Between the drive pinion and the wheel of a pool robot sits one intermediate gear, open to water and sand. The pinion has 17 teeth and lies 42.5 mm from this gear's axis; the wheel has 29 and lies 57.5 mm away, nearly opposite. Both are acetal, module 2.5, 20 degrees. The gear turns at 70 rpm in both directions on a fixed stainless sleeve of 22 mm outside diameter, between a shoulder and a 25 mm washer that stand 13.8 mm apart. Each mesh carries 141 N at the motor's rated torque and 212 N at its peak. There is no lubricant but the pool. Yearly need: 20,000.

The two centre distances leave only one answer for the teeth: 17, module 2.5. They are 13 mm wide, which leaves 0.8 mm of end play, and thinned for 0.3 mm of backlash so that sand does not lock the mesh. At peak the root stress is about 212/(13 x 2.5 x 0.30) = 22 MPa, which suits acetal.

Because pinion and wheel lie on opposite sides, their tooth forces add on the bore: 424 N over 22 x 13 mm is 1.5 MPa on average, and more at the bore's narrow end. Acetal should run on the steel sleeve at that pressure with water alone, so there is no separate bush; wear is to be tested. The bore tapers from 22.6 to 22.2 mm, for draft and for grit to pass.

A solid disc would sink as it cools and spoil the teeth. A ring groove 5 mm deep in each face leaves a 3 mm web in the middle, with about 2 mm of wall round the bore. Teeth and bore lie in the same half of the injection mould, so that they run true to each other.

CAD program (build123d, mm):

```python
"""Idler gear. Its axis is z, counted from the robot's middle: the face toward the shoulder lies at z = 161.8, the one toward the washer at 174.8."""

import math
from build123d import *

DRAFT = 0.6
MODULE = 2.5
IDLER_TEETH = 17
BACKLASH = 0.3
THRUST_X, END_FLOAT = 161, 0.8  # where the flanged bushes of wheels and pinion take their thrust; wheels and pinion float that far each way
GEAR_X, GEAR_W = THRUST_X + END_FLOAT, 13  # pinion and idler
IDLER_SLEEVE = 22


def spot(axis, u, v, w):
    """The point (u, v) of a sketch that lies square to the axis, at w along it."""
    return Vector(*{"x": (w, u, v), "y": (u, w, v), "z": (u, v, w)}[axis])


def outline(axis, w, points, inset=0.0):
    """A closed sketch through corners (u, v, radius), set in by inset. axis may be a Plane."""
    place = (lambda p: spot(axis, p.X, p.Y, w)) if isinstance(axis, str) else (lambda p: axis.from_local_coords((p.X, p.Y, w)))
    corners = [Vector(p[0], p[1]) for p in points]
    turn = math.copysign(1, sum(p.cross(q).Z for p, q in zip(corners, corners[1:] + corners[:1])))
    runs = []
    for k, p in enumerate(corners):
        a, b = (p - corners[k - 1]).normalized(), (corners[(k + 1) % len(corners)] - p).normalized()
        bend = math.atan2(a.cross(b).Z, a.dot(b))
        p += Vector(-a.Y - b.Y, a.X + b.X) * (turn * inset / (1 + a.dot(b)))
        r = max(points[k][2] - inset * math.copysign(1, bend) * turn, 0.3) if len(points[k]) > 2 and points[k][2] else 0
        t = r * math.tan(abs(bend) / 2)
        runs.append([p - a * t, p + (b - a).normalized() * (r / math.cos(bend / 2) - r), p + b * t] if r else [p])
    edges = []
    for run, after in zip(runs, runs[1:] + runs[:1]):
        if len(run) == 3:
            edges.append(Edge.make_three_point_arc(*map(place, run)))
        edges.append(Edge.make_line(place(run[-1]), place(after[0])))
    return Wire(edges)


def taper(length, draft=DRAFT):
    return abs(length) * math.tan(math.radians(draft))


def rod(axis, at, a, b, d, draft=0.0):
    """A round boss or hole of diameter d at a, which narrows toward b by the draft."""
    plane = Plane(spot(axis, *at, a), z_dir=spot(axis, 0, 0, b - a))
    return Solid.make_cone(d / 2, d / 2 - taper(b - a, draft), abs(b - a), plane) if draft else Solid.make_cylinder(d / 2, abs(b - a), plane)


def turned(axis, at, profile):
    """A profile (radius, place along the axis, corner radius) revolved."""
    way, out = spot(axis, 0, 0, 1), spot(axis, 0, -1, 0)
    plane = Plane(spot(axis, *at, 0), x_dir=out, z_dir=out.cross(way))
    return Solid.revolve(Face(outline(plane, 0, profile)), 360, Axis(plane.origin, way))


def gear(teeth, z0, z1):
    """Involute teeth, a tooth on +x, full at z1 and drafted toward z0."""
    pitch = MODULE * teeth / 2
    base, tip, root = pitch * math.cos(math.radians(20)), pitch + MODULE, pitch - 1.25 * MODULE
    roll = lambda r: math.sqrt(max(r / base, 1) ** 2 - 1) - math.acos(min(base / r, 1))

    def profile(z, thin):
        half = lambda r: (math.pi * MODULE / 4 - BACKLASH / 4 - thin) / pitch + roll(pitch) - roll(r)
        at = lambda r, angle: Vector((r - thin * (r in (tip, root))) * math.cos(angle), (r - thin * (r in (tip, root))) * math.sin(angle), z)
        edges, step = [], 2 * math.pi / teeth
        for a in (k * step for k in range(teeth)):
            up, down = ([at(r, a + s * half(r)) for r in (base, (pitch + tip) / 2 - 0.4, tip)] for s in (-1, 1))
            foot, heel, following = at(root, a - half(base) - 0.012), at(root, a + half(base) + 0.012), at(root, a + step - half(base) - 0.012)
            edges += [Edge.make_line(foot, up[0]), Edge.make_three_point_arc(*up), Edge.make_line(up[2], down[2]), Edge.make_three_point_arc(*down[::-1]), Edge.make_line(down[0], heel), Edge.make_line(heel, following)]
        return Wire(edges)
    return Solid.make_loft([profile(z0, taper(z1 - z0)), profile(z1, 0)], ruled=True)


top, middle, bore = GEAR_X + GEAR_W, GEAR_X + GEAR_W / 2, IDLER_SLEEVE / 2 + 0.25
with BuildPart() as idler:
    add(gear(IDLER_TEETH, GEAR_X, top))
    add([turned("z", (0, 0), [(bore + 2, face), (bore + 2.1, web), (bore + 4, web), (bore + 4.1, face)]) for face, web in ((top, middle + 1.5), (GEAR_X, middle - 1.5))], mode=Mode.SUBTRACT)
    add([rod("z", (0, 0), GEAR_X, top, 2 * bore + 0.1, 0.8)], mode=Mode.SUBTRACT)

result = idler.part
```
